A rotor arm on our folding drone locks when a hand-turned sleeve joins two half barrels, one on the fork and one on the arm. Design that sleeve.

Measured from the hinge pin along the arm, the barrel runs from 17 to 50 mm. It has a right-hand trapezoidal thread: 34 mm crest, 31.8 mm core, 8 mm pitch, 60° between flanks, 2.3 mm wide at the crest. A collar at 17 mm is the end stop. Beyond the barrel, the arm is a 28 mm tube, plain but for a cross post through it at 55 mm, whose 7 mm head and, opposite, its screw's head stand up to 1.7 mm out. For folding, the sleeve must come right off the barrel and park on the tube before a stop at 181 mm. There, a folded neighbour's motor pod comes within 21.1 mm of the tube's axis.

The rotor's 50 N, 400 mm out, bends the joint with 18 N m at the barrel's middle. There must be no play, and vibration must not undo it. Gloved, wet hands turn it. Dust and crop chemicals get in. We need 4,000 a year.

The sleeve carries 18 N m over a 33 mm barrel, roughly 830 N near each end. It must also remove play and stay tight.

It is moulded in glass-filled nylon, which is light and resists rinsing. The bore is moulded plain, with draft and stock. Bore and thread are then cut on a lathe, so the thread is parallel and the mould needs no unscrewing core.

Drawn up against the collar, the sloping flanks press the two half barrels together. The groove is 2.4 mm wide at its root, with 0.15 mm of radial play, so it starts easily by hand. The thread is 34 mm long and covers the whole barrel; behind it is a plain relief for the tool. Locked, the relief lies from 51 to 59.5 mm and also houses the cross post's heads, which end at 58.5 mm; the 32.1 mm bore passes over them as the sleeve comes off.

The rear lip runs on the tube with a 28.3 mm bore and holds a 27.5 x 1.5 mm O-ring, squeezed by a sixth. That brakes the sleeve, both locked and parked. Outside is a hexagon for wet gloves, 38 mm across flats, its corners trimmed to 42 mm to pass the pod.

The model, in build123d:

```python
"""Lock sleeve. Along Z from its mouth. The thread is cut after moulding, into a relief; drawn up against the collar, its flanks wedge the barrel's
halves onto the arm, and the O-ring in its lip brakes it against turning back."""

import math
from build123d import *

DRAFT = 0.6
CAST_OUT, CAST_IN = 1.2, 1.8  # draft of die castings, outside and on cores
THREAD_D = 34
THREAD_CORE = 31.8
THREAD_PITCH = 8
THREAD_ANGLE = 60
TUBE_D = 28
SLEEVE_L, SLEEVE_AF, SLEEVE_D, SLEEVE_NOSE, SLEEVE_TIP_D = 47, 38, 42, 8, 36
SLEEVE_LIP, SLEEVE_PLAY, SLEEVE_GROOVE, SLEEVE_THREAD_L = 4.5, 0.15, 2.4, 34
RING_BORE, RING_CORD, RING_GROOVE = 27.5, 1.5, 2  # O-ring 27.5 x 1.5 in the sleeve's lip, squeezed by a sixth
RING_Z = SLEEVE_L - SLEEVE_LIP / 2
ON_FLOOR = (Align.CENTER, Align.CENTER, Align.MIN)
SLOPE, LEAN_OUT, LEAN_IN = (math.tan(math.radians(angle)) for angle in (DRAFT, CAST_OUT, CAST_IN))


def outline(points, plane=Plane.XY, radius=0):
    """A closed polygon on a plane, with its corners rounded if a radius is given."""
    with BuildSketch(plane) as sketch:
        with BuildLine():
            Polyline(*points, close=True)
        make_face()
        if radius:
            fillet(sketch.vertices(), radius)
    return sketch.sketch


def helix_ridge(section, turns, pitch=THREAD_PITCH):
    """A right-hand thread about Z, one solid a turn; section: (radius, height) where it crosses +X at z = 0."""
    path = Wire([Edge.make_helix(pitch, pitch, section[0][0])])
    one = Solid.sweep(outline(section, Plane.XZ).face(), path, is_frenet=True)
    return [Pos(Z=k * pitch) * one for k in turns]


def lock_thread(crest, width, foot):
    """The trapezoid of the arm's lock, for the barrel's ridge and the sleeve's groove alike."""
    half = width / 2 + (crest - foot) * math.tan(math.radians(THREAD_ANGLE / 2))
    return [(foot, -half), (crest, -width / 2), (crest, width / 2), (foot, half)]


def sleeve_blank():
    """As moulded: its bore has draft, and stock for the lathe."""
    bore, lip = THREAD_CORE / 2 - 0.1, TUBE_D / 2 + SLEEVE_PLAY
    with BuildPart() as blank:
        with BuildSketch():
            RegularPolygon(SLEEVE_AF / 2, 6, major_radius=False, rotation=30)
        extrude(amount=SLEEVE_L, taper=DRAFT)
        shape = [(bore, 1), (bore + 1, 0), (SLEEVE_D / 2, 0), (SLEEVE_D / 2 - SLEEVE_L * SLOPE, SLEEVE_L - SLEEVE_NOSE), (SLEEVE_TIP_D / 2, SLEEVE_L),
                 (lip, SLEEVE_L), (lip, SLEEVE_L - SLEEVE_LIP), (bore - SLEEVE_L * SLOPE, SLEEVE_L - SLEEVE_LIP)]
        revolve(outline(shape, Plane.XZ), Axis.Z, mode=Mode.INTERSECT)
    return blank.part


root = THREAD_D / 2 + SLEEVE_PLAY
with BuildPart() as sleeve:
    add(sleeve_blank())
    Cylinder(THREAD_CORE / 2 + SLEEVE_PLAY, SLEEVE_THREAD_L + 1, align=ON_FLOOR, mode=Mode.SUBTRACT)
    for turn in helix_ridge(lock_thread(root, SLEEVE_GROOVE, THREAD_CORE / 2 - 0.5), range(-1, 5)):
        add(turn & Box(50, 50, 2 * (SLEEVE_THREAD_L + 4), mode=Mode.PRIVATE), mode=Mode.SUBTRACT)
    with Locations((0, 0, SLEEVE_THREAD_L)):
        Cylinder(root + 0.1, SLEEVE_L - SLEEVE_LIP - SLEEVE_THREAD_L, align=ON_FLOOR, mode=Mode.SUBTRACT)
    with Locations((0, 0, RING_Z)):
        Cylinder(RING_BORE / 2 + RING_CORD, RING_GROOVE, mode=Mode.SUBTRACT)

result = sleeve.part
```
